This is the cover low on the left of a cleaning robot, round its front corner and over a service hatch. 1,500 a year.

Datum: the upper face of the 4 mm steel base plate, on the robot's centre line, level with the cover's rear seam; x forward, y left. The seams to its neighbours are at x 0 and y 101. The common outer form stands at y 261 at its foot, 104 mm below datum, and y 251 near the top, and rounds to x 367 in front. It ends 12 mm above datum.

The hatch needs everything from x 0 to 259 that lies lower than 16 mm below datum; its front foot wants support from behind. Tapping screws, 4.2 mm, come up through the plate at (12, 229), (265, 207) and (307, 142). A ring above the plate fills y up to 215, with an 80 mm corner radius about (204, 135). Light from a strip on it must shine up through the top, 84.5 to 89.5 mm from that corner's centre. A plastic light guide, 2 mm thick, is bonded on top over this opening, 83 to 96 mm from the same centre. A rubber contact edge is bonded on from x 281 forward. Splashes and knocks.

What remains around the hatch is a low band with a corner piece, curved in plan and straight up its leaning wall. I mould it in PC-ABS with a 3 mm wall, which grows to 3.5 mm round the corner; the outer form's lean is its draft.

It hangs from its top. A flange runs inward over the base plate to 0.5 mm from the ring. Three tapered bosses under it stand on the plate, and the screws enter them from below, so none shows. Over the hatch the band is only 28 mm high, and the flange stiffens it.

At the hatch's front foot a small rebate steps behind the hatch's wall. It reaches 6 mm past the edge and is 14 mm high, so a kick there lands on the fixed cover.

A curved slot 5 mm wide passes the strip's light up through the flange. The corner's lower wall is left plain as a bonding face for the contact edge. How it bears a collision at full drive force is to be tested.

The part in build123d (millimetres):

```python
"""Left skirt. The origin is on the floor; the brief's datum lies at (-69, 0, 178)."""

import math
from functools import cache
from build123d import *

Y = Vector(0, 1, 0)
Z = Vector(0, 0, 1)
FAR = 400  # reaches past the whole robot
PILOT, BOSS_D = 3.3, 9  # for 4.2 tapping screws
WALL, SEAM, DRAFT = 3, 0.5, math.tan(math.radians(1))
MID_X, RING_ANGLES = 15, (0, 13, 25, 34, 41, 47, 54, 64, 77, 90, 104, 118, 130, 140, 152, 166, 180)
FOOT, RIM, FULL = (222, -225, 272, 248), (635, -200, 205, 212), (3.7, 3.6, 3.6, 3.7)
DOOR_X = (-69, 109)
LAP = 6
SKIRT_FOOT, SKIRT_RIM, SKIRT_FULL, SKIRT_TOP = (74, -237, 298, 261), (182, -235, 282, 251), (3.7, 3.35, 3.35, 7.5), 190
SKIRT_SEAM_Y, HATCH_X, HATCH_TOP = 101, 190, 162
SKIRT_SCREWS = {"rear": [(-207, -105), (-207, 105), (-84, -228), (-84, 228)], "front": [(-57, -229), (195, -227), (250, -150), (228, 90)],
                "left": [(-57, 229), (196, 207), (238, 142)]}
WAIST_X = (-190, 215)
WAIST_Y = 215
WAIST_R = 80
WAIST_CORNERS = [(WAIST_X[k] + (1 - 2 * k) * WAIST_R, s * (WAIST_Y - WAIST_R), angle) for k, s, angle in ((1, 1, 0), (0, 1, 90), (0, -1, 180), (1, -1, 270))]  # a light at each
LIGHT_SLOT = (WAIST_R + 4.5, WAIST_R + 9.5)
BASE_Z = 178
FLOOR_Z = 220


def outline(points):
    """A closed outline through corners (x, y) or (x, y, radius)."""
    corners, arcs = [Vector(p[0], p[1]) for p in points], []
    for k, c in enumerate(corners):
        a, b = (corners[k - 1] - c).normalized(), (corners[(k + 1) % len(corners)] - c).normalized()
        r, half = (*points[k], 0)[2], math.acos(max(a.dot(b), -1)) / 2
        arcs.append((c + a * (r / math.tan(half)), c + (a + b).normalized() * (r / math.sin(half) - r), c + b * (r / math.tan(half))) if r else (c,))
    edges = []
    for before, arc in zip(arcs[-1:] + arcs, arcs):
        if (arc[0] - before[-1]).length > 1e-6:
            edges.append(Edge.make_line(before[-1], arc[0]))
        if len(arc) > 1:
            edges.append(Edge.make_three_point_arc(*arc))
    return Wire(edges)


def oblong(w, h, r, at=(0, 0)):
    return outline([(at[0] + sx * w / 2, at[1] + sy * h / 2, r) for sx, sy in ((-1, -1), (1, -1), (1, 1), (-1, 1))])


def offset_corners(points, by):
    """The corners of an open line moved to its left by that much; radii follow."""
    p = [Vector(q[0], q[1]) for q in points]
    left = [Z.cross((b - a).normalized()) for a, b in zip(p, p[1:])]
    out = []
    for q, given, a, b in zip(p, points, left[:1] + left, left + left[-1:]):
        moved, r = q + (a + b) * (by / (1 + a.dot(b))), (*given, 0)[2]
        out.append((moved.X, moved.Y, r and r - math.copysign(1, a.cross(b).Z) * by))
    return out


def grown(points, by):
    """An anticlockwise outline's corners, moved outward."""
    return offset_corners([points[-1], *points, points[0]], -by)[1:-1]


def slab(x=(-FAR, FAR), y=(-FAR, FAR), z=(0, 2 * FAR)):
    return Solid.make_box(abs(x[1] - x[0]), abs(y[1] - y[0]), abs(z[1] - z[0]), Plane((min(x), min(y), min(z))))


def through(*wires):
    return Solid.make_loft(wires, ruled=True)


def prism(wire, way):
    return Solid.extrude(Face(wire), way)


def at_y(y):
    """The plane across Y, with X and Z as its axes."""
    return Plane.XZ.offset(-y)


def at_z(z):
    return Plane.XY.offset(z)


def polar(r, angle, at=(0, 0)):
    return at[0] + r * math.cos(math.radians(angle)), at[1] + r * math.sin(math.radians(angle))


def row_at(z, low=FOOT, high=RIM):
    """Rear, front and half width at that height."""
    return [a + (b - a) * (z - low[0]) / (high[0] - low[0]) for a, b in zip(low[1:], high[1:])]


def superellipse(angle, n):
    c, s = polar(1, angle)
    r = (abs(c) ** n + abs(s) ** n) ** (-1 / n)
    return r * c, r * s


def ring(z, row, i=0.0, full=FULL):
    """The plan of the robot at one height."""
    rear, front, half = row
    edges, rate = [], math.radians(half - i)
    for side, (ahead, behind) in ((1, full[:2]), (-1, full[:1:-1])):
        points = [superellipse(a, ahead if a < 90 else behind) for a in RING_ANGLES]
        points = [Vector(MID_X + u * ((front - MID_X if u > 0 else MID_X - rear) - i), side * v * (half - i), z) for u, v in points]
        edges.append(Edge.make_spline(points, [Y * side * rate, Y * -side * rate], parameters=list(RING_ANGLES), scale=False))
    return Wire(edges)


def waist(i):
    return oblong(WAIST_X[1] - WAIST_X[0] - 2 * i, 2 * (WAIST_Y - i), WAIST_R - i, (sum(WAIST_X) / 2, 0))


def waist_room(gap):
    return prism(at_z(BASE_Z - 10) * waist(-gap), Z * (FLOOR_Z - BASE_Z + 10))


@cache
def skirt_body(i):
    rows = ((SKIRT_FOOT[0] - 10 * i, i), (SKIRT_RIM[0] - 0.4 * i, i), (SKIRT_TOP - i, 7 + 0.4 * i))
    return through(*(ring(z, row_at(min(z, SKIRT_RIM[0]), SKIRT_FOOT, SKIRT_RIM), inset, SKIRT_FULL) for z, inset in rows))


@cache
def skirt_skin():
    with BuildPart() as skin:
        add(skirt_body(0))
        add(skirt_body(WALL), mode=Mode.SUBTRACT)
        add(waist_room(SEAM), mode=Mode.SUBTRACT)
        add([corner * light_slot() for corner in light_corners()], mode=Mode.SUBTRACT)
    return skin.part


def light_corners():
    return [Pos(x, y, SKIRT_TOP) * Rot(0, 0, angle) for x, y, angle in WAIST_CORNERS]


def light_slot():
    """Under a light guide."""
    inner, outer = LIGHT_SLOT
    section = Face(Plane.XZ * outline([(inner, -WALL - 1), (outer, -WALL - 1), (outer - 0.1, 1), (inner + 0.1, 1)]))
    return Rot(0, 0, 8) * Solid.revolve(section, 74, Axis.Z)


def skirt(name, room, *openings, laps=()):
    """A length of the skirt, on bosses that are screwed to the base plate from below."""
    with BuildPart() as part:
        add(skirt_skin())
        add(room, mode=Mode.INTERSECT)
        add(list(openings), mode=Mode.SUBTRACT)
        for rebate in laps:
            add(rebate)
        with Locations([(x, y, BASE_Z) for x, y in SKIRT_SCREWS[name]]):
            Cone(BOSS_D / 2 - 0.4, BOSS_D / 2 - 0.2, 10, align=(Align.CENTER, Align.CENTER, Align.MIN))
            Cone(PILOT / 2 + 0.1, PILOT / 2 - 0.05, 10, align=(Align.CENTER, Align.CENTER, Align.MIN), mode=Mode.SUBTRACT)
    return part.part


def hatch_room(gap):
    corners = [(-FAR, 0), (HATCH_X, 0), (HATCH_X, HATCH_TOP, 6), (-FAR, HATCH_TOP)]
    return prism(at_y(150) * outline(grown(corners, gap)), Y * 150)


def lap_back(i):
    """The upright back of the hatch's rebates, which dies into the leaning wall."""
    return through(*(ring(z, SKIRT_FOOT[1:], 2 * WALL + i + z * DRAFT * 0.6, SKIRT_FULL) for z in (0, FOOT[0])))


def hatch_lap(edge, way):
    """Backs the foot of the hatch at one end."""
    room = lambda reach, high: slab((edge - way * 4, edge + way * reach), (0, FAR), (SKIRT_FOOT[0], SKIRT_FOOT[0] + high))
    return (skirt_body(WALL / 2) & room(0, 50)) + (skirt_body(WALL + 0.2) & room(LAP, 14)) - lap_back(0)


result = skirt('left', slab((DOOR_X[0] + SEAM / 2, FAR), (SKIRT_SEAM_Y + SEAM / 2, FAR)), hatch_room(SEAM / 2), laps=[hatch_lap(HATCH_X + SEAM / 2, -1)])
```
